Operators watch a robot's screwdriver through a clear guard of four panels, joined for good into one piece that drops on from above. This is the panel on the camera's side.

Datum: the bit's axis, heights from a mark in the nose; x forwards.
- Mounting plate: its edge face lies at y 60, from x -63 to -53 and up to 212 mm, with M3 threads at x -58, heights 169 and 206. The panel lies on this face.
- Front panel: outer face at x 42; its edge meets this panel's inner face.
- Roof: lies on this panel's upper edge at height 266.
- Below stands the camera's tube, with a lid and screw head up to height 171.
- The camera's lead, 6 mm thick, crosses the panel at x -40, height 197, and stays in place when the guard is lifted.
- Load: half of the 0.23 kg guard, at up to 100 m/s².
- 200 a year.

The panel must be clear and survive knocks around a screw hole, so I take 3 mm polycarbonate, which doesn't crack there as acrylic may. A router cuts it in its protective film.

The load is about 12 N over two screws, 6 N each. The guard's centre of mass, near x 10, lies 68 mm ahead of them, and they stand 37 mm apart, so when the head speeds up or brakes vertically each also takes 12 x 68 / 37 = 22 N fore and aft. Together that is 23 N, or 23 / (3 x 3) = 2.6 MPa on each hole. Polycarbonate yields at about 60 MPa, so 3 mm is set by handling and by the width of the bonded edges. The holes are 3.8 mm for M3, to take up the scatter of bonding.

The lower edge stops at height 176, 5 mm above the camera lid's screw. Only a narrow tail at the rear goes lower, to 162, to reach the lower thread with 7 mm of edge below it.

The lead may stay plugged in: a slot 8 mm wide, open at the bottom and ending at height 201, slips down over it. Above the mounting plate the rear edge steps forward to x = -51.

CAD program (build123d, mm):

```python
"""Guard near side. x and z are the brief's; y = 0 is the inner face, which lies at y 60 from the bit's axis."""

from build123d import *

def grid(us, vs):
    return [(u, v) for u in us for v in vs]


def pair(half, about=0):
    return about - half, about + half


LINK_2 = 300
COVER_HOLE = 3.8
MODULE_X = 208
EAR_X = 29
HEAD_X = LINK_2 - MODULE_X
TOOL_BACK = EAR_X - HEAD_X
TOOL_T = 10
TOOL_Z = (60, 212)
GUARD_X, GUARD_Z, GUARD_T, GUARD_CUT = (-51, 42), (29, 266), 3, 176
GUARD_NEAR_SCREWS = (169, 206)
GUARD_CABLE = (-40, 197)
GUARD_NOTCH = 8
EDGE_X = TOOL_BACK + TOOL_T / 2  # screws in the tool plate's edges
WAYS = {"+x": (1, 0, 0), "-x": (-1, 0, 0), "+y": (0, 1, 0), "-y": (0, -1, 0), "+z": (0, 0, 1), "-z": (0, 0, -1)}
DOWN = (Align.CENTER, Align.CENTER, Align.MAX)
CUT = Mode.SUBTRACT


def on(side, level, points):
    """Places on the face that looks toward side; points give the other two coordinates."""
    k = "xyz".index(side[1])
    return [Location(Plane((*p[:k], level, *p[k:]), z_dir=WAYS[side])) for p in points]


def hole(places, d, depth):
    with Locations(*places):
        Cylinder(d / 2, depth, align=DOWN, mode=CUT)


def outline(plane, points):
    """A closed sketch; a third number rounds that corner."""
    with BuildSketch(plane) as sketch:
        with BuildLine():
            Polyline(*[p[:2] for p in points], close=True)
        make_face()
        for p in points:
            if len(p) > 2:
                fillet(sketch.vertices().sort_by_distance((*p[:2], 0))[0], p[2])
    return sketch.sketch


def panel(plane, us, vs, r):
    """A rectangle with round corners."""
    return outline(plane, [(us[0], vs[0], r), (us[1], vs[0], r), (us[1], vs[1], r), (us[0], vs[1], r)])


def across_y(y):
    return Plane.XZ.offset(-y)


def guard_side(low, tail, screws, cable=None):
    (rear, front), top = GUARD_X, GUARD_Z[1]
    with BuildPart() as side:
        extrude(outline(across_y(0), [*low, (front, top), (rear, top), (rear, TOOL_Z[1], 2), (TOOL_BACK, TOOL_Z[1]), (TOOL_BACK, tail)]), GUARD_T, dir=(0, 1, 0))
        hole(on("+y", GUARD_T, grid([EDGE_X], screws)), COVER_HOLE, GUARD_T)
        if cable:
            extrude(panel(across_y(0), pair(GUARD_NOTCH / 2, cable[0]), (tail, cable[1] + GUARD_NOTCH / 2), 3), GUARD_T, dir=(0, 1, 0), mode=CUT)  # drops over the camera's lead
    return side.part


tail = GUARD_NEAR_SCREWS[0] - 7

result = guard_side([(GUARD_X[0], tail), (GUARD_X[0], GUARD_CUT, 2), (GUARD_X[1], GUARD_CUT)], tail, GUARD_NEAR_SCREWS, GUARD_CABLE)
```
